Design the upright of the folding handle by which one person pulls a 345 kg robot. Datum is the hinge axis; distances are forward and up.

The hinge is a welded-in cross sleeve, 18 mm across and 56 long, between fork cheeks 60 mm apart. Two fixed 12 mm cross bars limit the fold. With the handle up, the part rests on one centred 19 behind and 49 below the hinge. Folded 30 degrees forward, it rests on one 46 ahead and 9 below.

The handle's head is welded on at 218 forward, 525 up, tilted 19 degrees forward. A hand pulls there with 250 N, 608 mm from the hinge. A 3.5 mm lead must run protected from the head to below the hinge, past the sleeve.

150 a year, painted.

The lead wants a hollow part and the hand wants a stiff one, so I use box tube, 50 x 30 x 2 mm in S235. It leaves 5 mm at each fork cheek. Inside, 4 mm remains on either side of the sleeve, enough for the 3.5 mm lead.

The pull gives 250 × 608 = 152 N·m at the hinge. With the sleeve's holes and the tube's rounded corners, the section has about 2,730 mm³: 56 MPa.

The two stops want a straight foot that leans 45 degrees, while the head leans 19. One bend of 26 degrees joins them. Its radius is 90 mm, three times the tube's depth, which is gentle on a 2 mm wall. It begins 59 mm from the hinge, so the forward stop, touching at 42 mm, meets a flat face. The heel runs 60 mm past the hinge, 12 mm beyond the other contact.

The 18.25 mm cross hole is drilled after bending, square to the bend's plane.

The model, in build123d:

```python
"""Tiller column."""

import math
from build123d import *

COLUMN_W, COLUMN_D, COLUMN_T, COLUMN_R = 50, 30, 2, 90
HEEL, FOOT_L, FOOT_LEAN, COLUMN_L, LEAN = 60, 80, 45, 496, 19
SLEEVE_D = 18
UP = (0, 0, 1)
LEFT = (1, 0, 0)
HANGING = (Align.CENTER, Align.CENTER, Align.MAX)


def at(x, y, z, axis=UP):
    return Location(Plane((x, y, z), z_dir=axis))


def polar(r, angle, about=(0, 0)):
    return about[0] + r * math.cos(math.radians(angle)), about[1] + r * math.sin(math.radians(angle))


def holes(d, depth, places):
    """Holes that enter the faces whose outward normals the places give."""
    with Locations(*places):
        Cylinder(d / 2, depth, align=HANGING, mode=Mode.SUBTRACT)


KNEE = polar(FOOT_L, 90 + FOOT_LEAN)

heel, top = polar(-HEEL, 90 + FOOT_LEAN), polar(COLUMN_L, 90 + LEAN, KNEE)
with BuildPart() as column:
    with BuildLine(Plane.YZ) as path:
        FilletPolyline(heel, KNEE, top, radius=COLUMN_R)
    with BuildSketch(Plane((0, *heel), x_dir=LEFT, z_dir=(0, *polar(1, 90 + FOOT_LEAN)))):
        RectangleRounded(COLUMN_W, COLUMN_D, 2 * COLUMN_T)
        RectangleRounded(COLUMN_W - 2 * COLUMN_T, COLUMN_D - 2 * COLUMN_T, COLUMN_T, mode=Mode.SUBTRACT)
    sweep(path=path.wire())
    holes(SLEEVE_D + 0.25, COLUMN_W, [at(COLUMN_W / 2, 0, 0, LEFT)])

result = column.part
```
